- Joins a plastic gear below to a propeller above in a toy drone. Heights are from the underside of the gear's hub.
- Gear: hub from 0 to 4.6 mm, plain bore of 1.61 mm, to be driven without slip.
- Bearings: two bronze bushes of 2.0 mm bore, from 4.8 to 6.8 and from 26.6 to 28.6. The shaft must not drop through them when the rotor stops.
- Propeller: hexagonal socket 3.06 mm across flats, ending at 34.1.
- Propeller screw: M1.6 x 4, its head seated at 35.3.
- Torque 7 mN·m at most, at up to 5,600 rpm, dry and indoors for the most part.
- 600,000 a year at the lowest price.

At 600,000 a year cold heading wins. Turned from 3 mm hexagon bar, about half the steel would end as chips. The hexagon holds 42 mm³, which is 14 mm of 1.96 mm wire, over seven diameters and too much to upset. The blank therefore starts thicker, the shank is extruded down and the hexagon is formed cold. C10C is soft enough for that, and torque asks little: 16 x 7 / (π x 1.7³) = 7 MPa in the thinnest part.

The lower 4.6 mm is knurled at 1.7 mm, 0.09 mm over the gear's bore, so it bites. A shoulder stops the gear. The journal is ground to 1.96 mm for 0.04 mm of clearance in the bushes.

The hexagon is 3 mm across flats and starts 0.05 mm above the upper bush, so it also keeps the shaft from dropping. Its end is tapped M1.6 for 3.5 mm. The screw enters by 2.8 mm and can't bottom.

CAD program (build123d, mm):

```python
"""Rotor shaft. The underside of the gear's hub, from which heights are given, lies at z = 13.4 here."""

from functools import cache
from build123d import *

GEAR_HUB = (13.4, 18)
SHAFT_D, KNURL_D, HEX_AF, HEX_Z = 1.96, 1.7, 3, (42.05, 47.5)
SHAFT_TAP = dict(d=1.6, drill=1.25, depth=4.3, thread=3.5)  # M1.6


@cache
def make_rotor_shaft():
    """Its hexagon drives the propeller, and its knurled end is pressed into the gear up to the shoulder."""
    (low, step), (neck, top), r = GEAR_HUB, HEX_Z, KNURL_D / 2
    with BuildPart() as part:
        with BuildSketch(Plane.XZ):
            Polygon((0, low), (r - 0.2, low), (r, low + 0.3), (r, step), (SHAFT_D / 2, step), (SHAFT_D / 2, neck), (0, neck), align=None)
        revolve(axis=Axis.Z)
        with BuildSketch(Plane.XY.offset(neck)):
            RegularPolygon(HEX_AF / 2, 6, major_radius=False)
        extrude(amount=top - neck)
        with BuildSketch(Plane.XZ):
            tap, drill, floor, end = SHAFT_TAP["d"] / 2, SHAFT_TAP["drill"] / 2, top - SHAFT_TAP["depth"], top - SHAFT_TAP["thread"]
            Polygon((0, floor - 0.37), (drill, floor), (drill, end), (tap, end), (tap, top), (0, top), align=None)
        revolve(axis=Axis.Z, mode=Mode.SUBTRACT)
    return part.part


result = make_rotor_shaft()
```
